The part insulates one end of a wound stator tooth and keeps the end turns in place, during winding and after. 240,000 a year.

Take the motor's axis, x along the tooth, and the stack's end face as z = 0. The steel tooth is 6 mm wide from x 23 to 33.5, with a shoe inward to 22 and a yoke outward to 38. The yoke has a 2 mm hole at x 34.6. Turns of 1 mm wire pile up 2.7 mm high at x 23.4, rising to 5.3 mm at x 33.1. Teeth stand every 30°, and neighbours must not touch.

A connection tray rests on the part at z = 7. It has downward keys 3.9 wide and 1.8 deep, at x 33.3 to 34.4 on the centreline. A rotor of 43 mm diameter turns inside, and the housing's bore is 75 mm. The winding may reach 155 °C.

Winding tension at room temperature and 155 °C in service point to glass-filled PPS. It is injection moulded, parted at the face that lies on the stack.

A saddle 1.6 mm thick covers the tooth's end, with its edges rounded by 0.5 mm for the wire. The turns then reach 1.6 + 5.3 = 6.9 mm at the outside, so the outer wall is 7 mm high and also carries the tray. At the inside they reach 4.3 mm, and a 5 mm lip holds them out of the bore.

The wall is 17.4 mm wide, which leaves 0.5 mm to the next tooth's wall. The back ends at 73.6 mm diameter, 0.7 mm inside the housing.

A tapered peg, 1.9 mm thick and 2.5 mm long, locates the part in the yoke. A notch 4 mm wide and 2 mm deep in the wall's top takes a tray key with 0.2 mm to spare below it.

The part in FreeCAD (millimetres):

```python
"""End insulator. One for each end of a segment."""

import math
import FreeCAD as App
import Part
from FreeCAD import Vector

DRAFT = 1
SLOTS = 12
TOOTH_W = 6
SHOE_R = 23
YOKE_R = 33.5
PEG_R = 34.6
PEG_D = 1.9
PEG_L = 2.5
CAP_T, CAP_H, CAP_WALL, CAP_D, CAP_LIP_T, CAP_LIP_W, CAP_LIP_H, CAP_KEY_W, CAP_KEY_H = 1.6, 7, 1.5, 73.6, 1, 9, 5, 4, 2
COIL_GAP = 0.5
COIL_BEND = 0.5


def polar(r, angle):
    return r * math.cos(math.radians(angle)), r * math.sin(math.radians(angle))


def lean(depth, angle):
    return depth * math.tan(math.radians(angle))


def rectangle(x, z, length, width):
    """A rectangular wire at height z, centred on (x, 0)."""
    a, b = length / 2, width / 2
    return Part.makePolygon([
        Vector(x - a, -b, z),
        Vector(x + a, -b, z),
        Vector(x + a, b, z),
        Vector(x - a, b, z),
        Vector(x - a, -b, z),
    ])


def drafted_block(x, z, length, width, height, draft):
    """A block on a rectangle centred on (x, 0); it narrows upwards with a positive draft."""
    inset = 2 * lean(height, draft)
    bottom = rectangle(x, z, length, width)
    top = rectangle(x, z + height, length - inset, width - inset)
    return Part.makeLoft([bottom, top], True, True)


HALF_SLOT = 180 / SLOTS


def slot_edge(u, gap):
    """Across a tooth, at that distance out along it: where a thing ends that leaves this gap to its neighbour."""
    return lean(u, HALF_SLOT) - gap / 2 / polar(1, HALF_SLOT)[0]


width = 2 * slot_edge(YOKE_R, COIL_GAP)
rim_x = math.sqrt((CAP_D / 2) ** 2 - (width / 2) ** 2)
p1 = Vector(YOKE_R, -width / 2, 0)
p2 = Vector(rim_x, -width / 2, 0)
p3 = Vector(rim_x, width / 2, 0)
p4 = Vector(YOKE_R, width / 2, 0)
outline = Part.Wire([
    Part.LineSegment(p1, p2).toShape(),
    Part.Arc(p2, Vector(CAP_D / 2, 0, 0), p3).toShape(),
    Part.LineSegment(p3, p4).toShape(),
    Part.LineSegment(p4, p1).toShape(),
])
plate = Part.Face(outline).extrude(Vector(0, 0, CAP_T))

# outer wall
wall = drafted_block(YOKE_R + CAP_WALL / 2, CAP_T, CAP_WALL, width, CAP_H - CAP_T, DRAFT)

tooth = Part.makeBox(YOKE_R - SHOE_R + 1, TOOTH_W, CAP_T, Vector(SHOE_R - 0.5, -TOOTH_W / 2, 0))
bends = [e for e in tooth.Edges if e.BoundBox.XLength > 1 and e.CenterOfMass.z > CAP_T / 2]
tooth = tooth.makeFillet(COIL_BEND, bends)

# inner lip, which keeps the turns out of the bore
lip = drafted_block(SHOE_R - CAP_LIP_T / 2, 0, CAP_LIP_T, CAP_LIP_W, CAP_LIP_H, DRAFT / 2)

cap = plate.fuse(wall).fuse(tooth).fuse(lip).removeSplitter()

# a notch that clocks the ring tray
notch = drafted_block(YOKE_R + 1, CAP_H - CAP_KEY_H, CAP_KEY_W, CAP_KEY_W, CAP_KEY_H, -DRAFT)
cap = cap.cut(notch)

peg = Part.makeCone(PEG_D / 2, PEG_D / 2 - lean(PEG_L, DRAFT), PEG_L, Vector(PEG_R, 0, 0), Vector(0, 0, -1))
cap = cap.fuse(peg).removeSplitter()

result = cap
Part.show(result)
```
